The magnets of a small outer-rotor motor need a ring behind them that returns their flux and holds them against spinning out.

1. Magnets: 28, alternately north and south, 8 mm long, 43.56 mm across their backs. They lie 3.65 to 11.65 mm from the datum, which is the hub's shoulder.
2. Hub: a 43.56 mm spigot, 5.15 mm long, starts at the datum and carries the ring.
3. Flux: each pole drives 1.6 T through a stator tooth 1.8 mm wide. Half of it returns to each neighbour.
4. Around the rear, a fixed bore of 46.8 mm; a fixed wall at 13.6 mm.
5. Speed up to 1,920 rpm, in indoor air.
6. 2,000 a year; mass is critical.

The ring has to carry half a pole's flux: 1.6 × 1.8 / 2 = 1.44 T·mm. In a 1 mm wall that is 1.44 T before leakage, which mild steel carries without saturating. A thicker wall would add mass and eat into the gap to the fixed bore, which is 0.6 mm at 45.6 mm outside.

The bore is 43.6 mm throughout. It leaves 0.04 mm on the diameter for adhesive, both on the hub's spigot and on the magnets' backs. At 12 mm long the ring covers the spigot and the magnets, reaches 0.35 mm past them, and stops 1.6 mm before the wall.

S235 tube is cheap and magnetically good enough, since the field in the ring hardly changes as it turns with its magnets. Bore and outside are turned in one chucking, so the wall is even and the ring runs true. Nickel plating keeps rust off.

CAD program (CadQuery, mm):

```python
"""Rotor yoke."""

import cadquery as cq

LEAD = 0.3
BREAK = 0.15
HUB_WEB_AT = 27.9
HUB_RIM_T = 0.5
YOKE_D, YOKE_ID, YOKE_END_AT = 45.6, 43.6, 40.4
YOKE_AT = HUB_WEB_AT + HUB_RIM_T


yoke = (
    cq.Workplane("XY")
    .circle(YOKE_D / 2)
    .circle(YOKE_ID / 2)
    .extrude(YOKE_END_AT - YOKE_AT)
    .faces(">Z")
    .edges()
    .chamfer(LEAD)
    .faces("<Z")
    .edges(cq.selectors.RadiusNthSelector(0))
    .chamfer(BREAK)
)

result = yoke
```
